At the wrist of a palletizing robot a servo motor stands above a cycloidal reducer, with the cast wrist housing round them. One part joins all three and closes the reducer's grease room. Heights count upward from the reducer's output face.

- Reducer: flange 196 across, its top at 60, with twelve 9 mm holes on a 178 circle. Above it a 159.9 spigot ends at 85, with an O-ring 143 x 3 in a groove in its top, 2.3 deep.
- Housing: flat underside at 125, with twelve M8 threads on the same circle, and a 160 bore from there to 183.
- Motor: 130 square, 110 pilot 3 high, four 9 mm holes on a 145 circle. It must sit above 183. An O-ring 118 x 3 seals it.
- The motor's shaft carries a gear of at most 36 mm down to the reducer.

The M8 screws come from below and have 10 kN of preload each. The wrist turns its load with up to 1,430 N m. Every kilogram here is lifted at full reach. Grease must be added from outside. 300 a year.

All its fits are round and on one axis, so I turn it from hollow bar, in 6061-T6 because its weight rides at the end of the arm.

The lower body is 196 across and fills the space from 60 to 125. A 160 bore takes the reducer's spigot and is 0.1 deeper than it, so the flange faces meet first. Its floor squeezes the reducer's O-ring by 0.6, which seals this joint. Above 125 it steps to 159.9, rises through the housing and ends at 185. The motor then stands on this part and not on the casting. The top has the 110 pilot bore, an O-ring groove and four M8 threads, 16 deep.

Twelve 9 mm holes let the long screws through, so one set clamps reducer, nose and housing. At peak each must hold 1,430 / (12 x 0.089) = 1,340 N by friction. That asks a coefficient of 0.13: clean, dry faces should give it, but with little in hand, so it is to be tested.

Grease enters by an M10 x 1 hole at 102, between two screws.

The model, in FreeCAD:

```python
"""Wrist nose."""

import math
import FreeCAD as App
import Part
from FreeCAD import Vector


def polar(length, angle):
    return Vector(length * math.cos(math.radians(angle)), length * math.sin(math.radians(angle)), 0)


TOOL = Vector(-215, -335, 0)  # the tool flange's face, from the pivot on which the wrist housing swings; POT_Y, POT_TOP and OUTPUT_Y are heights from that pivot too
WIDE_PLAY = 0.1
ABOUT = App.Rotation(Vector(0, 1, 0), 180)
METRIC = {8: dict(pitch=1.25, clear=9)}
CORD, GROOVE_W, GROOVE_H, FACE_GAP = 3, 4, 2.3, 0.1  # O-rings and their face grooves; the gap at a face that mustn't bear
LIGHT = dict(pilot=110, pcd=145, screw=8, o_ring=118)
WRIST_RV = dict(flange_d=196, flange_to=60, spigot_d=160, top=85, ring_pcd=178, ring_count=12, ring_screw=8)


def core_of(d, depth, pitch):
    """Stock drill and depth for a tapped hole."""
    return round(d - pitch + 0.01, 1), depth + 3 * pitch


def spun(points):
    """The solid of revolution about z of an outline of (diameter, z)."""
    corners = [Vector(d / 2, 0, z) for d, z in points]
    face = Part.Face(Part.makePolygon(corners + corners[:1]))
    return face.revolve(Vector(0, 0, 0), Vector(0, 0, 1), 360)


def drilled(at, d, depth):
    return Part.makeCylinder(d / 2, depth, Vector(0, 0, -depth)).transformed(at.toMatrix())


def groove(at, d):
    """The groove for an O-ring of this mean diameter."""
    outline = [(d + w, z) for w, z in ((GROOVE_W, 0), (GROOVE_W, -GROOVE_H), (-GROOVE_W, -GROOVE_H), (-GROOVE_W, 0))]
    return spun(outline).transformed(at.toMatrix())


def tapped(at, d, depth, pitch):
    core, deep = core_of(d, depth, pitch)
    outline = [(0, 1), (d, 1), (d, -depth), (core, -depth), (core, -deep), (0, -deep)]
    return spun(outline).transformed(at.toMatrix())


def near(z):
    return App.Placement(Vector(0, 0, z), App.Rotation())


def far(z):
    return App.Placement(Vector(0, 0, z), ABOUT)


def radial(d, z, angle):
    """A place on a cylinder round z, facing outwards."""
    return App.Placement(polar(d / 2, angle) + Vector(0, 0, z), App.Rotation(Vector(0, 0, 1), polar(1, angle)))


def ring(at, pcd, count):
    start = 180 / count
    return [at * App.Placement(polar(pcd / 2, start + 360 * k / count), App.Rotation()) for k in range(count)]


def stepped(start, *steps):
    """One side of a turned outline, from steps of (diameter, up to z)."""
    points = []
    for d, z in steps:
        points += [(d, start), (d, z)]
        start = z
    return points


def turned(outside, inside, edge=0.5):
    """The closed outline (diameter, z) of a turned piece, with its square outer corners chamfered."""
    loop, outline = [Vector(d / 2, z, 0) for d, z in outside + inside[::-1]], []
    for a, b, c in zip(loop[-1:] + loop, loop, loop[1:] + loop[:1]):
        u, v = (b - a).normalize(), (c - b).normalize()
        size = min(edge, (b - a).Length / 3, (c - b).Length / 3)
        outline += [b - u * size, b + v * size] if u.cross(v).z > 0.99 else [b]
    return [(round(2 * p.x, 3), round(p.y, 3)) for p in outline]


POT_Y = -170
POT_TOP = -112
OUTPUT_Y = TOOL.y + 40  # the wrist reducer's output face
NOSE_TOP, NOSE_SPIGOT = POT_TOP + 2 - OUTPUT_Y, 160
WRIST_NOSE = turned(stepped(WRIST_RV["flange_to"], (WRIST_RV["flange_d"], POT_Y - OUTPUT_Y), (NOSE_SPIGOT - WIDE_PLAY, NOSE_TOP)),
                    stepped(WRIST_RV["flange_to"], (WRIST_RV["spigot_d"], WRIST_RV["top"] + FACE_GAP), (LIGHT["pilot"] - 10, NOSE_TOP - 8), (LIGHT["pilot"], NOSE_TOP)), 1)
NOSE_FILLER = radial(WRIST_RV["flange_d"], 102, 30)
WRIST_NOSE_CUTS = [*[drilled(p, METRIC[WRIST_RV["ring_screw"]]["clear"], POT_Y - OUTPUT_Y - WRIST_RV["flange_to"])
                     for p in ring(far(WRIST_RV["flange_to"]), WRIST_RV["ring_pcd"], WRIST_RV["ring_count"])],
                   groove(near(NOSE_TOP), LIGHT["o_ring"] + CORD),
                   *[tapped(p, LIGHT["screw"], 16, METRIC[LIGHT["screw"]]["pitch"]) for p in ring(near(NOSE_TOP), LIGHT["pcd"], 4)]]
WRIST_NOSE_JIG = [tapped(NOSE_FILLER, 10, 10, 1), drilled(NOSE_FILLER, 6.6, 50)]

part = spun(WRIST_NOSE)
for feature in WRIST_NOSE_CUTS + WRIST_NOSE_JIG:
    part = part.cut(feature)

result = part
Part.show(result)
```
